Behind the bulkhead of a drone's pod, whose lip reaches 6 mm aft, a tail 253 mm long brings the flow together; 40 are needed a year. The pod is 116 mm wide there and reaches from 40 mm below the leg hinges up to the wing. Two legs, each 33 mm wide and 44 mm high, trail side by side with their hinges 38 mm apart and 26 mm behind the bulkhead, and swing 60 degrees down and outward. Cooling air from openings in the bulkhead above the legs must get out. On the port flank, about 44 mm aft of the bulkhead and 110 mm above the hinges, a person must reach three things that may not stand proud: a shunt plug (socket 36 × 15 mm, screws 45 mm apart) with a pull bow 27.5 mm high, a charge socket (16 × 8.5 mm, screws 25 mm apart) and a switch with a 6.35 mm bush. Only air loads and the pull on the plug act.

A closed tail with a tunnel and a sunken well inside could not leave a forming mould in one piece, so I print it in PA12 powder. With such light loads a wall of 1 mm is enough, even where it thins to a little over 0.8 mm high on the flanks, near the wing; it grows thicker towards the fine trailing edge.

The legs lie in a tunnel 88 mm wide, open below, which leaves about 8 mm beside them. Its sides run out within 45 mm of the bulkhead, where the tail becomes narrower than the tunnel; behind that the legs lie under the roof alone, bare at the sides too. Its roof begins only 51 mm behind the bulkhead. Ahead of that, the inside of the fairing is open to the tunnel, and the cooling air leaves past the legs.

The well measures 62 × 52 mm and is 28 mm deep, so the bow ends just under the surface and a finger still gets through it. Its floor is 2.5 mm thick, with bosses behind it for the sockets' screws. The front edge slips over the bulkhead's lip and is bonded, and the top is cut to the wing's underside with a small gap.

The model, in CadQuery:

```python
"""Tail fairing.

Drawn in the aircraft's frame: origin on the wing's leading edge at the centre, x to port, y aft, z up.
The bulkhead's rear face lies at y = 332, and the leg hinges at y = 358, z = -235.
"""

import math
import cadquery as cq

DIHEDRAL, INCIDENCE = 1.5, 2
CHORD = 538
THICKNESS, CAMBER, CAMBER_END = 0.12, 0.3, 0.66  # share of the chord; slope of the camber line at the nose; share of the chord where the camber ends
SKIN = 0.4
RIM = 0.08
GLUE_PLAY = 0.3
POD_ROWS = [
    (-498, -316, -498, -244, 36, 0), (-409, -341, -409, -186, 59, 0.05), (-307, -360, -307, -143, 81, 0.1),
    (-204, -367, -204, -114, 94, 0.14), (-112, -363, -112, -85, 99, 0.2), (-31, -350, -31, -36, 100, 0.27),
    (41, -334, 41, 28, 99, 0.32), (133, -314, 133, 68, 92, 0.32), (235, -293, 235, 72, 78, 0.3),
    (332, -275, 332, 70, 58, 0.3), (420, -257, 420, 55, 42, 0.3), (500, -237, 500, -5, 26, 0.28),
    (550, -223, 550, -120, 14, 0.2), (585, -212, 585, -190, 5, 0)]
POD_TAIL = 332
TAIL_END = 585
PLUG = (36, 15)
PLUG_SCREWS = 45
WELL, WELL_FLOOR = (62, 52, 28), 2.5  # the arming plug lies sunk in it, with room for a finger through its bow
MASTER, MASTER_AT = 6.35, (18, 17)  # the master switch's bush, and its place in the well
CHARGE, CHARGE_SCREWS, CHARGE_AT = (16, 8.5), 25, (0, -18)  # XT60 panel socket
LEG_PIVOT = (19, 358, -235)


def sin(degrees):
    return math.sin(math.radians(degrees))


def cos(degrees):
    return math.cos(math.radians(degrees))


def steps(a, b, count):
    return [a + (b - a) * k / count for k in range(count + 1)]


def faired(rows, t):
    """A batten (natural cubic spline) through the rows: gives the row at any place between them."""
    h = [b - a for a, b in zip(t, t[1:])]
    columns = []
    for v in zip(*rows):
        lower, right = [0.0], [0.0]
        for i in range(1, len(t) - 1):
            pivot = 2 * (h[i - 1] + h[i]) - h[i - 1] * lower[-1]
            right.append((6 * ((v[i + 1] - v[i]) / h[i] - (v[i] - v[i - 1]) / h[i - 1]) - h[i - 1] * right[-1]) / pivot)
            lower.append(h[i] / pivot)
        bend = [0.0] * len(t)
        for i in range(len(t) - 2, 0, -1):
            bend[i] = right[i] - lower[i] * bend[i + 1]
        columns.append((v, bend))

    def row(s):
        i = min(max(sum(knot <= s for knot in t) - 1, 0), len(h) - 1)
        b = (s - t[i]) / h[i]
        a = 1 - b
        return [a * v[i] + b * v[i + 1] + ((a**3 - a) * m[i] + (b**3 - b) * m[i + 1]) * h[i] ** 2 / 6 for v, m in columns]
    return row


def loop(points):
    """A closed wire through the points, in two halves."""
    half = len(points) // 2
    runs = [points[:half + 1], points[half:] + points[:1]]
    return cq.Wire.assembleEdges([cq.Edge.makeSpline(run, parameters=list(range(len(run)))) for run in runs])


def lofted(section, a, b, pitch=60):
    """A smooth solid through section(s) at even steps from a to b."""
    wires = [section(s) for s in steps(a, b, max(3, round(abs(b - a) / pitch)))]
    return cq.Workplane(obj=cq.Solid.makeLoft(wires))


def foil(s):
    """A point of the wing's lower face at s squared of the chord: camber in front, a symmetric wedge behind."""
    u = s * s
    camber = CAMBER * u * max(0, 1 - u / CAMBER_END) ** 2
    half = 5 * THICKNESS * (0.2969 * s - 0.126 * u - 0.3516 * u**2 + 0.2843 * u**3 - 0.1036 * u**4)
    return CHORD * u, CHORD * (camber - half) - (SKIN + RIM) * u


def below_face(s, play):
    """The point (y, z) that lies play below the lower face, at s squared of the chord."""
    (y, z), (ya, za), (yb, zb) = (foil(s + e) for e in (0, -1e-5, 1e-5))
    run = math.hypot(yb - ya, zb - za)
    return y + play * (zb - za) / run, z - play * (yb - ya) / run


def egg(row, angle):
    y0, z0, y1, z1, half_width, taper = row
    crest = 2 * taper / (1 + math.sqrt(1 + 8 * taper**2))
    u = (1 - cos(angle)) / 2
    x = half_width * sin(angle) * (1 + taper * cos(angle)) / (math.sqrt(1 - crest**2) * (1 + taper * crest))
    return cq.Vector(x, y0 + (y1 - y0) * u, z0 + (z1 - z0) * u)


def shrunk(row, wall, blunt=1.0, fine=1.0):
    """The section inside a wall; its ends draw back by blunt and fine walls."""
    y0, z0, y1, z1, half_width, taper = row
    dy, dz = (wall * v / math.hypot(y1 - y0, z1 - z0) for v in (y1 - y0, z1 - z0))
    return y0 + blunt * dy, z0 + blunt * dz, y1 - fine * dy, z1 - fine * dz, half_width - wall, taper


def egg_wire(row):
    return loop([egg(row, a) for a in range(0, 360, 15)])


pod_row = faired(POD_ROWS, [row[0] for row in POD_ROWS])


def pod_normal(y, angle):
    along = egg(pod_row(y + 0.1), angle) - egg(pod_row(y - 0.1), angle)
    around = egg(pod_row(y), angle + 0.01) - egg(pod_row(y), angle - 0.01)
    return along.cross(around).normalized()


def on_pod(y, angle):
    normal = pod_normal(y, angle)
    return cq.Location(cq.Plane(egg(pod_row(y), angle), cq.Vector(0, 1, 0) - normal * normal.y, normal))


ARMING = on_pod(376, 82) * cq.Location(cq.Vector(0, 0, -WELL[2]))  # on the port side of the tail
SCREWS = [(way * PLUG_SCREWS / 2, 0) for way in (-1, 1)] + [
    (CHARGE_AT[0] + way * CHARGE_SCREWS / 2, CHARGE_AT[1]) for way in (-1, 1)]


def in_pod(tool):
    """Places what is drawn on the floor of the well."""
    return cq.Workplane(obj=tool.val().moved(ARMING))


def window(x, y, radius, z, at=(0, 0)):
    """An upright prism with round corners."""
    return (
        cq.Workplane("XY")
        .box(x, y, z[1] - z[0], centered=(True, True, False))
        .edges("|Z").fillet(radius)
        .translate((at[0], at[1], z[0]))
    )


def rods(d, z0, z1, places):
    return cq.Workplane("XY").workplane(offset=z0).pushPoints(places).circle(d / 2).extrude(z1 - z0)


def well(wall, floor):
    return window(WELL[0] + 2 * wall, WELL[1] + 2 * wall, 6 + wall, (-floor, WELL[2] + 12))


def socket(size, at=(0, 0)):
    return window(size[0] + GLUE_PLAY, size[1] + GLUE_PLAY, 2, (-15, 1), at)


def tunnel(start, more):
    return (
        cq.Workplane("XY")
        .box(2 * (44 + more), 260 - start, 118 + more, centered=(True, False, False))
        .translate((0, start, -90))
        .rotate((0, 0, 0), (1, 0, 0), 0.8)
        .translate((0, LEG_PIVOT[1], LEG_PIVOT[2]))
    )


def under_wing(play=0.3, beyond=120):
    """The wing and a little play: the pod ends against it, where the dihedral has lifted it."""
    def rise(y, z):
        row = pod_row(y)
        _, keel, _, top, _, _ = row
        share = min((z - keel) / (top - keel), 1)
        return max(egg(row, math.degrees(math.acos(1 - 2 * share))).x - 4, 0) * math.tan(math.radians(DIHEDRAL))

    face = []
    for s in steps(0, 1, 22):
        y, z = below_face(s, play)
        y, z = y * cos(INCIDENCE) + z * sin(INCIDENCE), z * cos(INCIDENCE) - y * sin(INCIDENCE)
        face.append((y, z + rise(y, z)))
    return (
        cq.Workplane("YZ", origin=(-120, 0, 0))
        .spline(face, parameters=list(range(len(face))))
        .lineTo(CHORD, beyond)
        .lineTo(-play, beyond)
        .close()
        .extrude(240)
    )


# the well's walls, with the bosses behind its floor
housing = well(1, WELL_FLOOR).union(rods(7, -8, -1, SCREWS))

# the well itself, with what is cut for the sockets, their screws and the master switch
openings = (
    well(0, 0)
    .union(socket(PLUG))
    .union(socket(CHARGE, CHARGE_AT))
    .union(rods(2.3, -9, 1, SCREWS))
    .union(rods(MASTER + GLUE_PLAY, -5, 1, [MASTER_AT]))
)

room = (
    lofted(lambda y: egg_wire(shrunk(pod_row(y), 1, 1.3, 1.2 + max(0, y - 400) / 30)), POD_TAIL - 1, 560, 12)
    .cut(tunnel(25, 1.1))
    .cut(in_pod(housing))
)

shell = (
    lofted(lambda y: egg_wire(pod_row(y)), POD_TAIL, TAIL_END, 12)
    .cut(room)
    .cut(tunnel(-40, 0))
    .cut(under_wing())
    .cut(in_pod(openings))
)

result = shell
```
